Sixty times a year we need a shelf for the hydraulic power unit at the rear of a plate shear, spanning 2820 mm between two side frames and starting at a cross plate, from which y runs rearward to the frames' rear edge at y = 582; x is measured from the middle and z = 0 is the top face. An oil tank of about 260 kg covers x = -40 to 1130 and y = 52 to 562, and a pump set of 165 kg stands on a foot with four M12 screws at x = -448 and -358, y = 132 and 432. An upright accumulator of 226 mm diameter passes through at x = 1285, y = 392, as do two 25 mm pipes at x = 1165, y = 252 and x = 1214, y = 172.

The shelf is held at both ends and along its front, so the free rear edge decides its form. I use 10 mm S235 plate, cut by laser, and bend a 100 mm lip down along that edge. The rear edge carries about 3 kN, with the shelf's own weight. The lip alone takes it at 3000 × 2820 / 8 / 16,700 = 63 MPa. The bend's inner radius is 16 mm, 1.6 times the thickness.

A notch from the right end, 270 mm wide and 385 mm deep, lets the accumulator and both pipes through, with about 12 mm to spare at the closest places. It stops short of the rear edge, so the lip runs on unbroken. Its inner corners have a radius of 20 mm.

The pump foot's four holes are tapped M12 after the shelf is welded in, because the heat would spoil finished threads. The laser cuts them at 10.2 mm, because holes of the thread's full 12 mm would leave the tap no metal. The tank can be welded straight to the flat top. The flat ends at y = 556, where the bend starts, but the tank's lower rear edge is rounded to a radius of 9 mm, so its floor touches the shelf only up to y = 553.

The part in CadQuery (millimetres):

```python
"""Power shelf."""

import math

import cadquery as cq

WORK_Z = 780  # top of the lower blade
LEAN = 1.5  # the beam's track leans forward, which gives square blades their relief
GAP = 0.85  # between the blades, in the middle of its range
INSIDE = 1410
OVERHANG_Y = 950
CROWN_Y = 360
CROWN_T = 30
SHELF_T, SHELF_Z, SHELF_LIP = 10, 1680, 100  # power shelf
TANK_X = (-40, 1130)
PUMP_AT, BELL_L, BELL_SCREWS = (-280, 650, 1897), 208, (90, 300)


def leaned(x, y, z):
    """A point of the leaning head, in the product's frame."""
    lean = math.radians(LEAN)
    up = z - WORK_Z
    return (
        x,
        GAP + y * math.cos(lean) - up * math.sin(lean),
        WORK_Z + y * math.sin(lean) + up * math.cos(lean),
    )


SHELF_Y = leaned(0, CROWN_Y + CROWN_T, SHELF_Z - 20)[1]

depth = OVERHANG_Y - SHELF_Y
bend = 16
shelf = (
    cq.Workplane("YZ")
    .polyline([
        (0, 0),
        (0, -SHELF_T),
        (depth - SHELF_T, -SHELF_T),
        (depth - SHELF_T, -SHELF_LIP),
        (depth, -SHELF_LIP),
        (depth, 0),
    ])
    .close()
    .extrude(INSIDE, both=True)
    .edges("|X and >Y and >Z")
    .fillet(bend + SHELF_T)
    .edges(cq.selectors.NearestToPointSelector((0, depth - SHELF_T, -SHELF_T)))
    .fillet(bend)
)

front, rear = 500 - SHELF_Y, 885 - SHELF_Y
notch = (
    cq.Workplane("XY", origin=(TANK_X[1] + 10, front, -SHELF_T))
    .box(INSIDE - TANK_X[1] - 10, rear - front, SHELF_T, centered=False)
    .edges("|Z and <X")
    .fillet(20)
)
shelf = shelf.cut(notch)  # for the accumulator

screws = (
    cq.Workplane("XY", origin=(PUMP_AT[0] - BELL_L + 85, PUMP_AT[1] - SHELF_Y, 0))
    .rarray(*BELL_SCREWS, 2, 2)
    .circle(10.2 / 2)  # tapped M12 after welding
    .extrude(-SHELF_T)
)
shelf = shelf.cut(screws)

result = shelf
```
